When a breaker pole opens on a fault of up to 6 kA, the arc must leave the moving contact and run in under the splitter plates. This part is its lower path. It must also spare the thin braid and heater wire that feed the moving contact, by taking the fault current straight to the thermal release's carrier.

In mm, x runs from the carrier's face toward the plates, y from the case's liner away from the rail.

- Carrier: 6 wide, free for a joint from y 8 to 11.4. A bimetal strip starts on the same face at y 14.2.
- Open contact's tail: lowest point x 4.7, y 14.8.
- Case peg across the chamber: 2.8 in diameter, at x 7, y 7.6.
- Plates: x 23.3 to 38.3, lowest underside y 2.1.
- Case: 10.2 wide, stop at x 38.5, wall above y 13.5 near the carrier.

Yearly need: 2,000,000.

The arc's foot has to jump from the contact's tail, so the runner starts with a crest close below it. The crest's top is at y 13, a gap of 1.8 mm. Once the arc has jumped, the current flows straight into the carrier and no longer through braid and heater.

From the crest a ramp falls at 50° to the liner. It passes just over the case peg, which backs it with 0.1 to 0.2 mm of room. The floor then runs to x 38, 1.3 mm below the lowest plate. At 10 mm wide the strip nearly fills the chamber.

Behind the crest, a leg turns down and lies flat on the carrier for about 3 mm, where it is brazed.

The runner carries current only during a fault, so 0.8 mm steel will do in place of copper. Copper plating gives the braze and the arc a copper surface. A progressive die trims and bends it, at inside radii of one thickness.

The model, in FreeCAD:

```python
"""Arc runner.

x and y run as in the brief, but from the breaker's own origin: the carrier's face is at x -18.5, the liner at y 7.8.
"""

from math import radians, sin, tan

import FreeCAD as App
import Part
from FreeCAD import Vector

LOAD_FACE = -19.7
LOAD_FOOT = 16
CARRIER_T = 1.2
BIMETAL_U = LOAD_FACE + CARRIER_T
ARC_W = 10
RUNNER_T = 0.8
RUNNER_V = 8.2
RUNNER_TOP = 20.4
RUNNER_U = BIMETAL_U + RUNNER_T / 2
RUNNER = [(19.5, RUNNER_V), (-3, RUNNER_V), (-3 - (RUNNER_TOP - RUNNER_V) / tan(radians(50)), RUNNER_TOP), (RUNNER_U, RUNNER_TOP),
          (RUNNER_U, LOAD_FOOT)]  # its crest takes the arc off the open lever's tail


def strip(path, thickness, width, radius=None):
    """Sweeps a bent strip along its middle line."""
    bend = (radius or thickness) + thickness / 2
    points = [Vector(u, v, -width / 2) for u, v in path]
    directions = [(b - a).normalize() for a, b in zip(points, points[1:])]
    normals = [Vector(-d.y, d.x, 0) for d in directions]

    # points of the middle line with their normals: the ends, and three on each bend
    middle = [(points[0], normals[0])]
    for i in range(1, len(points) - 1):
        back, ahead = directions[i - 1] * -1, directions[i]
        half = back.getAngle(ahead) / 2
        reach = bend / tan(half)
        inward = (back + ahead).normalize()
        middle += [
            (points[i] + back * reach, normals[i - 1]),
            (points[i] + inward * (bend / sin(half) - bend), (normals[i - 1] + normals[i]).normalize()),
            (points[i] + ahead * reach, normals[i]),
        ]
    middle.append((points[-1], normals[-1]))

    # out along one side and back along the other
    out = [p + n * (thickness / 2) for p, n in middle]
    home = [p - n * (thickness / 2) for p, n in reversed(middle)]
    edges = []
    for side, other in ((out, home), (home, out)):
        for i in range(0, len(side), 3):
            edges.append(Part.LineSegment(side[i], side[i + 1]).toShape())
            if i + 3 < len(side):
                edges.append(Part.Arc(side[i + 1], side[i + 2], side[i + 3]).toShape())
        edges.append(Part.LineSegment(side[-1], other[0]).toShape())

    profile = Part.Face(Part.Wire(edges))
    return profile.extrude(Vector(0, 0, width))


runner = strip(RUNNER, RUNNER_T, ARC_W)

result = runner
Part.show(result)
```
